Two wrist joints of a robot arm each need a flange between gear and next link; with 300 arms that makes 600 a year. Zero is the gear's output face, positive toward the link. The gear has a 55 mm bore to centre on, with an O-ring in its mouth that your part must close, and fourteen M3 threads on a 62 mm circle, in steps of 22.5° from the x axis, with 0° and 180° left free. The wave generator spins inside from −6 mm down. The link's face is at +7, with a 70 mm bore that reaches 4 mm back over your part, a cable opening of 50 mm, and twelve M3 screws that run through into the gear. They leave the threads at 90° and 270° to two screws of your own, for whose heads the link has 6.1 mm holes; at 0° it has a 3.2 mm hole for a dowel. The link must go on in one position only. A steel tube of 15 by 13 mm, which carries the wires and drives an encoder, has to be held rigidly on the axis, with its end at +4.5. A rubber bush with a 15 × 1.2 mm flange guards the mouth and may not stand proud. The wires need an anchor 20 mm off the axis. Peak torque is 107 N m.

The encoder reads the joint through the cable tube, so the tube must not slip. It is pressed 8.5 mm deep into the flange with 0.03 mm of interference. Both are steel, so warmth doesn't loosen the fit, and the flange is turned from C45.

A 54.99 mm pilot centres it in the gear and ends at −4, 2 mm short of the wave generator. The flat rim behind it closes the O-ring. The rim is 69.96 mm across and centres the link.

Twelve M3 screws at about 3.5 kN grip with 12 × 3.5 × 0.15 × 31 mm = 195 N m, against 107. Two more holes hold the flange to the gear before the link goes on. A 3 mm dowel hole on the same circle sets the link's position.

A 1 mm lip stops the tube, and the recess above it is 1.5 mm deep, so the bush lies 0.3 mm below the face. A blind M3 thread takes the wires' anchor.

The model, in CadQuery:

```python
"""Small output flange. z = 0 is the seam between the two links; the gear's output face, the brief's zero, lies at z = 8."""

from math import cos, radians, sin
import cadquery as cq

PITCH = {3: 0.5}
CLEAR = {3: 3.4}
PILOT_PLAY = 0.04
REGISTER = 0.01
GUARD_SUNK = 1.5
TIE_SCREW_R = 20

size = 20
spline_d = 70  # the output
spline_pcd = 62
spline_l = 10
m = 3
top = -2  # under the heads of the fixed screws
flange_t = 7
tube_d = 15
tube_bore = 13

spline_top = top + spline_l
face = spline_top + flange_t
flex_d = round(2.54 * size)
hub_end = spline_top - 4
tube_top = face - GUARD_SUNK - 1


def polar(r, angle):
    return r * cos(radians(angle)), r * sin(radians(angle))


def circle_of(pcd, count, start=0):
    return [polar(pcd / 2, start + 360 * k / count) for k in range(count)]


link_points = [p for k, p in enumerate(circle_of(spline_pcd, 16)) if k % 4]
keeper_points = circle_of(spline_pcd, 2, 90)


def nose(d, z, way, c=0.5):
    """A chamfered outside corner; way is -1 if the metal lies below z."""
    return [(d - 2 * c, z), (d, z + way * c)]


def mouth(d, z, way, c=0.5):
    """The chamfered mouth of a bore."""
    return [(d + 2 * c, z), (d, z + way * c)]


rim = spline_d - PILOT_PLAY
pilot = flex_d + 4 - REGISTER
floor = face - GUARD_SUNK

# (diameter, z): up the outside, then down the bore for the cable guard and the tube
profile = (
    nose(pilot, hub_end, 1, 0.4)
    + [(pilot, spline_top), (rim, spline_top)]
    + nose(rim, face, -1)[::-1]
    + [(tube_d + 0.5, face), (tube_d + 0.5, floor), (tube_bore, floor)]
    + [(tube_bore, tube_top), (tube_d, tube_top)]
    + mouth(tube_d, hub_end, 1)[::-1]
)

flange = (
    cq.Workplane("XZ")
    .polyline([(d / 2, z) for d, z in profile])
    .close()
    .revolve(360, (0, 0, 0), (0, 1, 0))
)

# Link screws, dowel and the tie bracket's screw
flange = (
    flange.faces(">Z").workplane(origin=(0, 0, face))
    .pushPoints(link_points + keeper_points)
    .hole(CLEAR[m])
)
flange = (
    flange.faces(">Z").workplane(origin=(0, 0, face))
    .pushPoints([(spline_pcd / 2, 0)])
    .hole(m)
)
flange = (
    flange.faces(">Z").workplane(origin=(0, 0, face))
    .pushPoints([(-TIE_SCREW_R, 0)])
    .hole(3, 6)
)
flange = (
    flange.faces(">Z").workplane(origin=(0, 0, face))
    .pushPoints([(-TIE_SCREW_R, 0)])
    .hole(3 - PITCH[3], 6 + 3 * PITCH[3])
)

result = flange
```
